Design the top cover of a mobile robot chassis, 200 a year, which closes the body against splashes and passes a 100 kg payload from two rails into the frame. Measured from the middle, the body below is 730 × 500 mm with R55 corners and a rear recess 16 mm deep, 262 mm wide at its mouth, with 45° flanks; its rim has M5 threads at x ±164 and ±303 with y ±240, at x ±355 with y ±168, and at x 355 and −339 with y 0. The rails, at y ±117, are held by M4 screws at x ±55, ±170 and ±275, directly over 8 mm spacers on the frame, and their end caps by M4 screws at x ±303 with 3 mm pegs at x ±317; the cover weighs at most 5 kg, bears a 300 N hand between the rails and has no screw heads standing up along its rim.

The payload goes straight down through the rail screws' spacers, so the hand load sets the bending. Over the 234 mm between the rails it gives 300 × 234 / 4 = 17.6 N m. On a strip as wide as the span, 4 mm thick, that is 28 MPa.

The flush M5 heads set the thickness. A 90° countersink from 11.2 to 5.5 mm is 2.85 mm deep, so 4 mm sheet keeps a 1.15 mm land, where 3 mm would keep almost none. In steel this plate would weigh over 11 kg; in 5052 aluminium it weighs 3.8 kg.

It is one flat laser-cut blank with the body's outline, and only the fourteen rim holes need a second operation. The recess corners are rounded to 3 mm. Rail and cap screws pass through 4.5 mm holes, and the pegs through 3.4 mm ones.

CAD program (OpenSCAD, mm):

```openscad
// Deck.

$fn = 96;

LENGTH = 730;
WIDTH = 500;
CLEAR_3 = 3.4;
CLEAR_4 = 4.5;
CLEAR_5 = 5.5;
DECK_T = 4;
CORNER_R = 55;
RECESS_DEEP = 16;  // the rear recess has flanks of 45 degrees
RECESS_Y = 131;
DECK_EDGE = 10;
DECK_SIDE_X = [164, 303];
DECK_END_Y = 168;
DECK_SINK = 11.2;
RAIL_Y = 117;
RAIL_L = 593;
RAIL_SCREW_X = [-275, -170, -55, 55, 170, 275];
CAP_SCREW = 6;
CAP_X = RAIL_L / 2 + 0.5;
CAP_PEG = 20;
SKIN_T = 1.5;
BOTH = [1, -1];
eps = 0.01;

function grid(width, height) =
    [for (a = BOTH, b = BOTH) [a * width / 2, b * height / 2]];

// The deck's screws over one skirt.
function end_screws(recess) =
    let (end = LENGTH / 2 - DECK_EDGE)
    concat(
        [for (x = DECK_SIDE_X, s = BOTH) [x, s * (WIDTH / 2 - DECK_EDGE)]],
        [for (s = BOTH) [end, s * DECK_END_Y]],
        [[end - recess, 0]]
    );

DECK_SCREWS = concat(end_screws(0), [for (p = end_screws(RECESS_DEEP)) -p]);
CAP_SCREW_X = CAP_X + CAP_SCREW;
RAIL_SCREWS = [for (s = BOTH, x = RAIL_SCREW_X) [x, s * RAIL_Y]];
CAP_SCREWS = grid(2 * CAP_SCREW_X, 2 * RAIL_Y);
CAP_PEGS = grid(2 * (CAP_X + CAP_PEG), 2 * RAIL_Y);

module recess() {
    x = LENGTH / 2;
    polygon([
        [-x - 1, -RECESS_Y - 1],
        [-x + RECESS_DEEP, RECESS_DEEP - RECESS_Y],
        [-x + RECESS_DEEP, RECESS_Y - RECESS_DEEP],
        [-x - 1, RECESS_Y + 1]
    ]);
}

module plan() {
    r = 2 * SKIN_T;  // rounds the recess's inner and outer corners
    offset(r = r) offset(r = -2 * r) offset(delta = r)
        difference() {
            offset(r = CORNER_R, $fn = 192)
                square([LENGTH - 2 * CORNER_R, WIDTH - 2 * CORNER_R], center = true);
            recess();
        }
}

module hole(d) {
    translate([0, 0, -eps])
        cylinder(h = DECK_T + 2 * eps, d = d);
}

module countersunk_hole(d, sink) {
    hole(d);
    translate([0, 0, DECK_T - sink / 2])
        cylinder(h = sink / 2 + eps, r1 = 0, r2 = sink / 2 + eps);
}

module deck() {
    difference() {
        linear_extrude(DECK_T) plan();
        for (p = DECK_SCREWS)
            translate(p) countersunk_hole(CLEAR_5, DECK_SINK);
        for (p = concat(RAIL_SCREWS, CAP_SCREWS))
            translate(p) hole(CLEAR_4);
        for (p = CAP_PEGS)
            translate(p) hole(CLEAR_3);
    }
}

deck();
```
